A robot's first axis must turn slightly more than half a turn each way and then hit something solid. Please design the loose finger that makes this possible. A 36 mm pin, 34 where it passes the finger, circles the turning axis at radius 166. The finger pivots on a 12 mm shoulder screw, 16 long under the head, 214 from that axis. The pin pushes it 33° to either side, onto a round buffer of 30 mm. With the finger swung over, the buffer's centre lies 33 along it from the pivot and 21 to the side. Coming back from the other way round, the pin must catch the finger and swing it across. Peak motor torque presses the pin on with 14.5 kN. Dry, indoors. 3,000 a year.

The finger must be slim enough to let the pin pass half a turn, yet long enough for the pin to catch on its return. It is 12 wide. With the pin at exactly half a turn, its centre is 48 x sin 33° = 26.1 from the finger's middle line, and contact comes at 23. So the stop acts just beyond 180°.

The round tip is centred 65 from the pivot. Swung over, that point lies 163 from the turning axis, almost on the pin's own circle, so the returning pin meets it from the side.

Pin and buffer press on opposite flanks about 9 mm apart along the finger, which squeezes it but also bends it. The pin meets the flank at a slant of 34°, so it presses with 14.5 / cos 34° = 17.5 kN. Over 9.3 mm that makes 163 Nm, or 450 MPa in the section of 15 x 12. Normalised C45 yields at about 340 MPa and would stay bent, so the plate must be 42CrMo4, quenched and tempered, which yields at about 750. At 15 thick it leaves 1 mm of play under the screw's head. The hub is 24 across and tapers into the finger.

The outline is laser-cut from annealed plate and only then quenched and tempered, as a laser would leave a brittle edge on hardened flanks. The pivot hole is reamed to 12, and the piece zinc-plated and at once baked at about 200 °C, since hydrogen from the plating can crack steel this strong.

CAD program (CadQuery, mm):

```python
"""Stop dog."""

import cadquery as cq

DOG_PIVOT = 12
DOG_HUB, DOG_TAPER, DOG_LONG, DOG_WIDE, DOG_THICK = 24, 22, 65, 12, 15

dog = (
    cq.Workplane("XY")
    .moveTo(0, DOG_HUB / 2)
    .lineTo(DOG_TAPER, DOG_WIDE / 2)
    .lineTo(DOG_LONG, DOG_WIDE / 2)
    .threePointArc((DOG_LONG + DOG_WIDE / 2, 0), (DOG_LONG, -DOG_WIDE / 2))
    .lineTo(DOG_TAPER, -DOG_WIDE / 2)
    .lineTo(0, -DOG_HUB / 2)
    .threePointArc((-DOG_HUB / 2, 0), (0, DOG_HUB / 2))
    .close()
    .extrude(DOG_THICK)
    .faces(">Z")
    .workplane(origin=(0, 0, 0))
    .hole(DOG_PIVOT)
)

result = dog
```
